The sprocket of a tracked machine stands outside its side plate, and the reducer behind the plate can't take the track's pull. This part carries the shaft between them. Distances count outward from the plate's outer face.

- The reducer's 80 mm pilot comes through the plate and stands out 6 mm. Oil must not leak past it.
- The reducer has twelve M8 threads on a 120 mm circle, behind the 6 mm plate. Four hold it by screws with 13 mm heads, at 45 degrees and every quarter turn. The others lie 30 degrees to either side of those and are free.
- Two 32008 taper bearings (40 × 68 × 19 mm) stand back to back, at 14 to 33 and 98 to 117 mm.
- A 52 × 68 × 8 mm shaft seal goes outside them.
- The sprocket's hub, 125 mm across, begins at 133 mm.
- The track pulls with up to 8 kN at 157 mm.
- 200 a year.

Both bearing seats, the seal's seat and the pilot must share one axis, so I make it a turned piece. At 200 a year thick tube in 6061-T6 beats a casting with its pattern, and it is light.

The barrel is 88 mm across, with 10 mm of wall round the bearings. At its root the pull bends it by 8 × 139 = 1,112 Nm, which is only 26 MPa, so it is chosen for stiffness. Between the seats the bore narrows to 62 mm, and the two shoulders take the bearings' thrust.

The 140 mm flange is 14 mm thick. It centres on the reducer's pilot, with a groove there for an O-ring. Eight M8 screws go through it and the plate into the free threads, and four 13.5 mm holes clear the reducer's own screw heads. The reducer therefore stays put when the housing comes off.

The barrel ends at 131 mm, and the 2 mm gap to the hub keeps coarse dirt off the seal.

The part in OpenSCAD (millimetres):

```openscad
// Bearing housing.

$fn = 180;

PLATE = 6;
CLEAR = 9;  // M8
TRACK_Y = 575;
PRESS = 0.06;
FRAME_Y = 412;
FRAME_OUT = FRAME_Y + PLATE;
SPROCKET_T = 20;
SPROCKET_AT = TRACK_Y - FRAME_OUT - SPROCKET_T / 2;
HUB_T = 14;
FLANGE_D = 140;
FLANGE_T = 14;
FLANGE_PCD = 120;
PILOT_D = 80;
PILOT_END = 6;
BARREL_D = 88;
HOUSING_L = SPROCKET_AT - HUB_T - 2;
TAPER_D = 68;
TAPER_W = 19;
TAPER_AT = [14, 98];
eps = 0.01;

REDUCER_SCREWS = [for (k = [0:3]) 45 + 90 * k];
HOUSING_SCREWS = [for (start = [15, 75], k = [0:3]) start + 90 * k];
CUP_SEAT = TAPER_D - PRESS;
CUP_SHOULDER = TAPER_D - 6;
CUP_STOPS = [TAPER_AT[0] + TAPER_W, TAPER_AT[1]];

// Half the section, as (radius, z) points.
HOUSING_OUTSIDE = [
    [FLANGE_D / 2 - 0.5, 0],
    [FLANGE_D / 2, 0.5],
    [FLANGE_D / 2, FLANGE_T - 1],
    [FLANGE_D / 2 - 1, FLANGE_T],
    [BARREL_D / 2 + 4, FLANGE_T],
    [BARREL_D / 2, FLANGE_T + 4],
    [BARREL_D / 2, HOUSING_L - 1],
    [BARREL_D / 2 - 1, HOUSING_L]
];
HOUSING_INSIDE = [
    [PILOT_D / 2 + 0.5, 0],
    [PILOT_D / 2, 0.5],
    [PILOT_D / 2, PILOT_END + 1],
    [TAPER_D / 2 + 1, PILOT_END + 1],
    [CUP_SEAT / 2, PILOT_END + 2],
    [CUP_SEAT / 2, CUP_STOPS[0]],
    [CUP_SHOULDER / 2, CUP_STOPS[0]],
    [CUP_SHOULDER / 2, CUP_STOPS[1]],
    [CUP_SEAT / 2, CUP_STOPS[1]],
    [CUP_SEAT / 2, HOUSING_L - 1],
    [TAPER_D / 2 + 0.6, HOUSING_L]
];
O_RING_GROOVE_D = PILOT_D + 2.3;
O_RING_GROOVE = [2, 4];
HEAD_ROOM = 13.5;  // round the heads of the reducer's own screws, which clock the housing

function reversed(points) = [for (i = [len(points) - 1:-1:0]) points[i]];

module tube_profile(bore, d, z0, z1) {
    translate([bore / 2, z0])
        square([(d - bore) / 2, z1 - z0]);
}

// Holes through the flange, at these angles on its pitch circle.
module holes(angles, d) {
    for (a = angles)
        rotate([0, 0, a])
            translate([FLANGE_PCD / 2, 0, -eps])
                cylinder(d = d, h = FLANGE_T + 2 * eps);
}

module bearing_housing() {
    difference() {
        rotate_extrude()
            difference() {
                polygon(concat(HOUSING_OUTSIDE, reversed(HOUSING_INSIDE)));
                tube_profile(TAPER_D, O_RING_GROOVE_D, O_RING_GROOVE[0], O_RING_GROOVE[1]);
            }
        holes(HOUSING_SCREWS, CLEAR);
        holes(REDUCER_SCREWS, HEAD_ROOM);
    }
}

bearing_housing();
```
